This cover closes the left shoulder of a flat-decked indoor carrier, left as seen by someone standing in front of it, between deck and side panel, and runs down the front corner to the skirt; 60 are needed a year. From the vehicle's centre at floor level (x to that left, y rearward), the deck's top is at z 443.4 and its edge at x 735. On it a 2 mm underlay ends at x 725.5, and the mat above it ends at x 739. The side panel's outer face is at x 797. Its top flange, at z 365, lies over M8 threads at x 716, y −740, −590, −300, −110, 420, 590 and 740. The front cover's corner face leans 12.5° from vertical and is turned 17° forward in plan; its rear edge starts at y −817 at deck height and runs forward and down, 35° from vertical. The skirt's top is at z 55, with an M8 screw coming up at x 765, y −1,012. The rear cover begins at y 817 at deck height; its corner face leans 25° from vertical and is turned 17° rearward in plan.

The cover carries nothing but itself, so 1.9 mm DC01 is enough. At 60 a year it is laser-cut and bent on the brake, with no tool of its own.

A flat rim reaches over the deck's edge to x 727, under the mat and 1.5 mm short of the underlay. Being 1.9 mm thick beside a 2 mm underlay, it keeps the mat level. From x 761 the band slopes 36 mm outward over 78 mm of fall to meet the side panel's face. A flange then turns inward to x 702, with seven 9 mm holes over the rail's threads.

At the front the band bends by about 20° into a leg that lies in the corner face. The leg's edges follow the neighbouring covers with narrow seams. It ends in a small foot on the skirt, with a 10.5 mm hole for an M8 weld nut. The shallow bend is made first, while the blank is still flat.

The part in build123d (millimetres):

```python
"""Left trim, left as seen from in front. Here x runs to the right, against the brief's x, so the cover lies at negative x."""

from functools import cache
from math import cos, radians, sin, tan
from build123d import *

SHEET = 1.9
PLATE_13 = 12.7
PLATE_19 = 19.05
CLEAR = {3: 3.4, 4: 4.5, 5: 5.5, 6: 6.6, 8: 9, 10: 11, 12: 13.5, 16: 17.5}  # ISO 273 medium
SEAM = 1.5  # gap between two covers
CASTOR_H = 310
BEAM_H = 101.6
BEAM_Z = CASTOR_H + PLATE_19
BEAM_TOP = BEAM_Z + BEAM_H
RAIL_X, RAIL_END, RAIL_SCREW_X = 700, 770, 716
FLANGE_X = RAIL_X + 2
RAIL_SCREWS = (-740, -590, -300, -110, 420, 590, 740)
DECK_TOP = BEAM_TOP + PLATE_13
MAT_X = 739
MAT_SHOULDER = 814
CORNER_ANGLE = 17
RIM = 22
RIM_INSET = 12
RIM_Z = DECK_TOP
SIDE_X, BAND_Z = 797, 365
CHEEK_LEAN = 12.5
TAIL_LEAN = 25
LEG_SLANT = 35
SKIRT_Z = 55
LEG_SCREW = (765, -1012)
WELD_NUT_HOLE = 10.5
X, Y, Z = Vector(1, 0, 0), Vector(0, 1, 0), Vector(0, 0, 1)
ON_BASE = (Align.CENTER, Align.CENTER, Align.MIN)


def at_x(x, way=1):
    return Plane(origin=X * x, z_dir=X * way)


def at_y(y, way=1):
    return Plane(origin=Y * y, z_dir=Y * way)


def at_z(z, way=1):
    return Plane(origin=Z * z, z_dir=Z * way)


def meet(*planes):
    """The point that three planes share."""
    a, b, c = (p.z_dir for p in planes)
    da, db, dc = (p.z_dir.dot(p.origin) for p in planes)
    return (b.cross(c) * da + c.cross(a) * db + a.cross(b) * dc) / a.dot(b.cross(c))


def mitre(own, other):
    """Where a cover in its own plane ends, half a seam short of the cover in the other plane."""
    square = Plane(origin=(0, 0, 0), z_dir=own.z_dir.cross(other.z_dir))
    return Plane(origin=meet(own, other, square), z_dir=own.z_dir - other.z_dir).offset(SEAM / 2)


def folded(facets, thickness=SHEET, wide=()):
    """Bent sheet from its outer facets, each a plane and the planes round it. Two facets that name each other are joined by a bend,
    of one thickness inside, or of the outside radius that wide gives as (facet, facet, radius)."""
    def bounds_of(plane):
        return next((bounds for p, bounds in facets if p is plane), [])

    def bent(a, b):
        return any(p is a for p in bounds_of(b))

    def radius(a, b):
        return next((r for p, q, r in wide if {id(p), id(q)} == {id(a), id(b)}), 2 * thickness)

    def centre(a, b):
        way = a.z_dir.cross(b.z_dir).normalized()
        return meet(a.offset(-radius(a, b)), b.offset(-radius(a, b)), Plane(origin=(0, 0, 0), z_dir=way)), way

    def flat_end(a, b):
        return Plane(origin=centre(a, b)[0], z_dir=centre(a, b)[1].cross(a.z_dir)) if bent(a, b) else b

    def ends(a, b):
        """The two ends of the bend as facet a sees them: the point, and the bound there."""
        bounds = bounds_of(a)
        k = [p is b for p in bounds].index(True)
        return [(meet(a, flat_end(a, b), flat_end(a, p)), p) for p in (bounds[k - 1], bounds[(k + 1) % len(bounds)])]

    with BuildPart() as sheet:
        for k, (a, bounds) in enumerate(facets):
            for b in [p for p, _ in facets[:k] if bent(a, p)]:
                (origin, way), r = centre(a, b), radius(a, b)
                spans = [sorted(((point.dot(way), bound) for point, bound in ends(p, q)), key=lambda end: end[0]) for p, q in ((a, b), (b, a))]
                start, stop = max(s[0][0] for s in spans), min(s[1][0] for s in spans)
                normals = (a.z_dir, (a.z_dir + b.z_dir).normalized(), b.z_dir)
                slanted = r > 2 * thickness and all(p[1] is q[1] for p, q in zip(*spans))
                if slanted:
                    arc = Edge.make_three_point_arc(*(origin + way * (start - 2 * r) + n * r for n in normals))
                    skin = Face.extrude(arc, way * (stop - start + 4 * r))
                    for _, bound in spans[0]:
                        skin = skin.split(bound, Keep.TOP if bound.to_local_coords(skin.center()).Z > 0 else Keep.BOTTOM)
                    add(Solid.thicken(skin, thickness if skin.normal_at().dot(normals[1]) < 0 else -thickness))
                else:
                    outer, inner = ([origin + way * start + n * d for n in normals] for d in (r, r - thickness))
                    rim = [Edge.make_three_point_arc(*outer), Edge.make_line(outer[2], inner[2]), Edge.make_three_point_arc(*inner), Edge.make_line(inner[0], outer[0])]
                    extrude(Face(Wire(rim)), amount=stop - start, dir=way)
            cuts = [flat_end(a, b) for b in bounds]
            extrude(Face(Wire.make_polygon([meet(a, p, q) for p, q in zip(cuts, cuts[1:] + cuts[:1])])), amount=thickness, dir=-a.z_dir)
    return sheet.part


RIM_X = MAT_X + RIM
RIM_SHOULDER = MAT_SHOULDER + RIM * tan(radians(CORNER_ANGLE / 2))
RIM_INNER = MAT_X - RIM_INSET


def band_plane(side):
    return Plane(origin=(side * RIM_X, 0, RIM_Z), z_dir=(side * (RIM_Z - BAND_Z), 0, SIDE_X - RIM_X))


def corner_plane(side, end):
    lean, angle = radians(CHEEK_LEAN if end < 0 else TAIL_LEAN), radians(CORNER_ANGLE)
    return Plane(origin=(side * RIM_X, end * RIM_SHOULDER, RIM_Z), z_dir=(side * cos(angle), end * sin(angle), tan(lean)))


def leg_seam():
    """Parts the fascia's cheek from the shoulder trim's leg; faces the front."""
    return Plane(origin=(0, -RIM_SHOULDER, RIM_Z), z_dir=(0, -cos(radians(LEG_SLANT)), sin(radians(LEG_SLANT))))


def shoulder_trim():
    """The right band: flat rim, sloping face, a flange that lies on the rail, and the leg that runs down to the skirt."""
    band, leg, top, flange, foot = band_plane(1), corner_plane(1, -1), at_z(RIM_Z + SHEET), at_z(BAND_Z, -1), at_z(SKIRT_Z, -1)
    with BuildPart() as trim:
        add(folded([
            (band, [top, mitre(band, corner_plane(1, 1)), flange, leg]),
            (top, [band, at_y(RIM_SHOULDER - SEAM), at_x(RIM_INNER), at_y(2 * SEAM - RIM_SHOULDER)]),
            (flange, [band, at_y(RAIL_END), at_x(FLANGE_X), at_y(RAIL_SCREWS[0] - 14)]),
            (leg, [band, mitre(leg, at_x(SIDE_X)), foot, leg_seam().offset(-SEAM / 2)]),
            (foot, [leg, at_y(LEG_SCREW[1] + 18), at_x(LEG_SCREW[0] - 14), at_y(LEG_SCREW[1] - 18)]),
        ]))
        with Locations(*[(RAIL_SCREW_X, y, BAND_Z) for y in RAIL_SCREWS]):
            Cylinder(CLEAR[8] / 2, SHEET, align=ON_BASE, mode=Mode.SUBTRACT)
        with Locations((*LEG_SCREW, SKIRT_Z)):
            Cylinder(WELD_NUT_HOLE / 2, SHEET, align=ON_BASE, mode=Mode.SUBTRACT)
    return trim.part


@cache
def make_right_trim():
    return shoulder_trim()


@cache
def make_left_trim():
    with BuildPart() as trim:
        add(mirror(make_right_trim(), Plane.YZ, mode=Mode.PRIVATE))
    return trim.part


result = make_left_trim()
```
